- Closes the top of a chromed tubular pillar and keeps a sliding block from coming off it.
- Datum: the pillar's top face.
- Pillar: 24.9 mm outside, with an M20 x 1 female thread 9 mm deep from the top face and an open 19 mm bore below it.
- Block: slides on the pillar with a 25 mm bore and is pushed up against this part by hand now and then.
- It comes off when the block has to be removed.
- In plain sight at the top of the stand; handled, indoors, dry.
- Needed: 3,000 a year.

The cap must overlap the block's 25 mm bore, so its lip is 27 mm across and 2 mm thick. That leaves a ledge about 1 mm wide all round, enough for a block pushed up by hand.

Below the lip is an M20 x 1 stud 8 mm long, 1 mm shorter than the pillar's thread, so the lip seats on the pillar before the thread runs out. A relief of 18.4 mm diameter and 1.3 mm length under the lip gives the threading tool room to stop and lets the lip sit flat.

It is turned from C360 brass, which cuts cleanly and takes chrome to match the pillar. There are no flats or slot; it is tightened by hand on the rim.

The model, in FreeCAD:

```python
"""Pillar cap."""

import FreeCAD as App
import Part
from FreeCAD import Vector

EDGE = 0.3

CAP_THREAD_D, CAP_THREAD_PITCH = 20, 1
CAP_THREAD_LENGTH = 8
PILLAR_CAP_D = 27
PILLAR_LIP = 2

# A male thread that points down, relieved at its shoulder.
relief = max(1, round(1.3 * CAP_THREAD_PITCH, 1))
relief_d = CAP_THREAD_D - 1.6 * CAP_THREAD_PITCH

stud = Part.makeCylinder(
    CAP_THREAD_D / 2, CAP_THREAD_LENGTH - relief, Vector(0, 0, -CAP_THREAD_LENGTH)
)
stud = stud.makeChamfer(
    0.7 * CAP_THREAD_PITCH, [e for e in stud.Edges if isinstance(e.Curve, Part.Circle)]
)
neck = Part.makeCylinder(relief_d / 2, relief, Vector(0, 0, -relief))

# The lip, with the edges broken.
lip = Part.makeCylinder(PILLAR_CAP_D / 2, PILLAR_LIP)
lip = lip.makeChamfer(EDGE, [e for e in lip.Edges if isinstance(e.Curve, Part.Circle)])

result = lip.fuse(neck).fuse(stud).removeSplitter()
Part.show(result)
```
